Three pins carry the planet gears of a small gripper's gearbox, each through a ball bearing with a 4 mm bore, 4 wide, whose inner ring is 5.6 across. From the carrier's face, where the bearing rests, a 3.97 hole goes 4.1 deep to hold the pin, and on the bearing's far side there is 1.0 of room before a fixed cover. At peak torque a planet pushes sideways with 185 N at the middle of its bearing; the pin must also keep the bearing from sliding off without loading its balls during assembly, and 900 are needed a year.

The pin is held at one end only. 185 N at 2 mm from the carrier bends it with 370 N mm, or 59 MPa on a 4 mm section, so plain C45 will do without hardening.

It is turned from bar, and the shank is ground to 3.995 in one pass for two fits. In the bearing it slides with 0.005 of play, so no press force crosses the balls. In the carrier's 3.97 hole it is 0.025 tight.

The head clamps the inner ring against the carrier. At 5.4 across it stays inside the ring's 5.6 and can't touch the shield. At 0.6 thick it leaves 0.4 to the cover.

The shank is 7.8 long: 4 for the bearing and 3.8 of grip. The hole is 0.3 deeper, so the head always seats first. A 0.3 chamfer leads the pin in, and oil protects the steel.

The part in build123d (millimetres):

```python
"""Planet pin. z = 0 is the head's underside, on the bearing's far side; the shank runs toward +z, and the carrier's face is at z = 4."""

from math import hypot
from build123d import *

SHAFT_SLIP = 0.005
B684 = (4, 9, 4, 5.6)
PIN_HEAD_D = 5.4
PIN_HEAD_H = 0.6
PIN_GRIP = 3.8
PIN_D = B684[0] - SHAFT_SLIP
PLANET_PIN = [(0, -PIN_HEAD_H), (PIN_HEAD_D / 2, -PIN_HEAD_H, 0.2), (PIN_HEAD_D / 2, 0), (PIN_D / 2, 0), (PIN_D / 2, B684[2] + PIN_GRIP, 0.3),
              (0, B684[2] + PIN_GRIP)]


def broken(points):
    """The corners of a half section, with its chamfers."""
    corners = []
    for before, (r, z, *size), after in zip(points[-1:] + points, points, points[1:] + points[:1]):
        for other in (before, after) if size else ():
            step = size[0] / hypot(other[0] - r, other[1] - z)
            corners.append((r + (other[0] - r) * step, z + (other[1] - z) * step))
        if not size:
            corners.append((r, z))
    return corners


def half_section(points):
    with BuildSketch(Plane.XZ) as section:
        Polygon(*broken(points), align=None)
    return section.sketch


points = PLANET_PIN

with BuildPart() as piece:
    revolve(half_section(points), Axis.Z)

result = piece.part
```
